Inside a robot vacuum, filtered air must pass from the dust bin to the fan. Positions are x forward, y left from the robot's axis, and z from the floor, in mm.

- The bin's front face is at x −86. Its outlet spans y ±59.5, z 56.5 to 61.5, and is sealed by a 4 mm foam to be squeezed by a third. The lip above the outlet is 2 thick and rounded back, at radius 3.5 about x −89.6, z 60.
- The fan's eye is 30 across at x 31, y 33. Its top is at z 48.5, with a 5 mm foam ring on it.
- A flat lid, 1.5 thick, will be welded on.
- Two screw posts end at z 52, at x −80.5, y ±68.
- Free height is z 52 to 64.2. A brush frame below may knock against the underside.
- The bin bay's wall, at x −83, has a slot 75 wide, open upward. It must be shut above z 41.
- Suction is 2.7 kPa. 50,000 a year.

The free height leaves room for a flat channel only. The duct is an open ABS tray from z 52 to 62, moulded without slides, and the lid brings it to 63.5. Its floor is 1.6 mm and its walls are 2 mm.

The mouth stands at x −83.4, so the foam keeps 2.6 mm of its 4, except along the outlet's upper lip. A low sill supports the foam's lower edge. From 119 mm wide at the mouth, the duct narrows to 36 mm at the fan. There it passes 36 × 8.4 = 300 mm², less than half of the eye's 707. That is the price of the low height.

The floor lies on the fan's foam ring, which is squeezed to 3.5 mm. Two ears at the mouth take the screws. A tongue 74 mm wide hangs from the floor to z 41 and shuts the slot, so no further piece is needed there.

Along the upper lip, a lid that ends flush with the tray is not enough. At z 62, where the lid's edge begins to back the foam, the rounded lip lies at x −86.7, so the foam would keep 3.3 mm; above z 62.7 it would not touch at all. A squeeze of 17% at most, on a strip 0.7 mm high, is no sure seal. So the lid's designer is asked to set its edge at the mouth 0.8 mm further back than the tray's, at x −84.2. The foam then keeps 2.5 mm at z 62 and touches up to z 63.2.

The lid's free edge spans the mouth's 119 mm. At 2.7 kPa, with 2300 MPa for ABS, a strip of it without support sags by 0.0027 × 119⁴ / (384 × 2300 × 0.281) = 2.2 mm if the weld clamps its ends, and by five times that if they can turn. The lid behind holds back a part of this, but the foam has only the edge's 1.5 mm to bear on, and would lose it. So the tray has two ribs at y ±20, 1.2 mm thick, from the sill forward to x −72 and up to z 61.9, just under the lid. Over the 40 mm spans that remain, the strip sags by less than 0.2 mm. The model below shows the tray without its lid.

The part in CadQuery (millimetres):

```python
"""Fan duct."""

import math
import cadquery as cq

THIN = 2.0
DRAFT = 0.6
CLEAR = 3.2  # thread-forming screws
SPOUT_HALF = 34
SPOUT_Z = (22, 37)
BELLOWS_SEAT = -83
FAN_AT = (31, 33)
FAN_INLET = 30
DUCT_Z, DUCT_HALF = (52, 63.5), 60
DUCT_SCREWS = [(-80.5, 68), (-80.5, -68)]
BIN_FRONT = -86
BIN_DECK = 56.5


def level(z):
    return cq.Workplane("XY", origin=(0, 0, z))


def rib(at, length, width, z0, z1):
    """A drafted rib centred on a point, length by width at its free edge z1."""
    grow = 2 * abs(z1 - z0) * math.tan(math.radians(DRAFT))
    return (
        cq.Workplane("XY", origin=(*at, z1))
        .rect(length, width)
        .workplane(offset=z0 - z1)
        .rect(length + grow, width + grow)
        .loft(ruled=True)
    )


DUCT_MOUTH = BIN_FRONT + 2.6  # squeezes the seal by a third


def duct_plan(inset=0, mouth=DUCT_MOUTH):
    """From the bin's outlet to the fan's eye."""
    half, (x, y), r = DUCT_HALF + 1.5 - inset, FAN_AT, FAN_INLET / 2 + 5 - inset
    # x, y and corner radius
    points = [
        (mouth, -half, 0),
        (-72 - inset / 2, -half, 4),
        (-22 - inset / 2, y - r, 30),
        (x + r, y - r, r - 0.5),
        (x + r, y + r, r - 0.5),
        (-10, y + r, 30),
        (-60, half, 30),
        (mouth, half, 0),
    ]
    plan = cq.Sketch().polygon([(px, py) for px, py, _ in [*points, points[0]]])
    for px, py, radius in points:
        if radius:
            corner = cq.selectors.NearestToPointSelector((px, py, 0))
            plan = plan.vertices(corner).fillet(radius).reset()
    return plan


floor, top = DUCT_Z[0] + 1.6, DUCT_Z[1] - 1.5

duct = level(DUCT_Z[0]).placeSketch(duct_plan()).extrude(top - DUCT_Z[0], taper=DRAFT)

for x, y in DUCT_SCREWS:
    x0, x1 = DUCT_MOUTH + 0.1, x + 4
    tab = (
        level(DUCT_Z[0])
        .center((x0 + x1) / 2, y * 0.97)
        .rect(x1 - x0, abs(y) * 0.18)
        .extrude(THIN)
        .edges("|Z")
        .fillet(1.5)
    )
    duct = duct.union(tab)

cavity = level(floor).placeSketch(duct_plan(2, -100)).extrude(top - floor, taper=-DRAFT)
eye = level(DUCT_Z[0]).pushPoints([FAN_AT]).circle(FAN_INLET / 2).extrude(top - DUCT_Z[0])
screws = level(DUCT_Z[0]).pushPoints(DUCT_SCREWS).circle(CLEAR / 2).extrude(floor + 1 - DUCT_Z[0])
duct = duct.cut(cavity).cut(eye).cut(screws)

# sill behind the seal
sill = (
    level(floor - 0.3)
    .center(DUCT_MOUTH + 0.83, 0)
    .rect(1.54, 2 * DUCT_HALF)
    .extrude(BIN_DECK - 0.2 - (floor - 0.3))
)
duct = duct.union(sill)

# hold up the lid's free edge against the suction
for y in (20, -20):
    x0, x1 = DUCT_MOUTH + 1, -72
    duct = duct.union(rib(((x0 + x1) / 2, y), x1 - x0, 1.2, floor - 0.3, top - 0.1))

# tongue that shuts the slot in the bay's wall
tongue = rib((BELLOWS_SEAT + 1.1, 0), 1.4, 2 * (SPOUT_HALF + 3), DUCT_Z[0] + 0.3, SPOUT_Z[1] + 4)

result = duct.union(tongue)
```
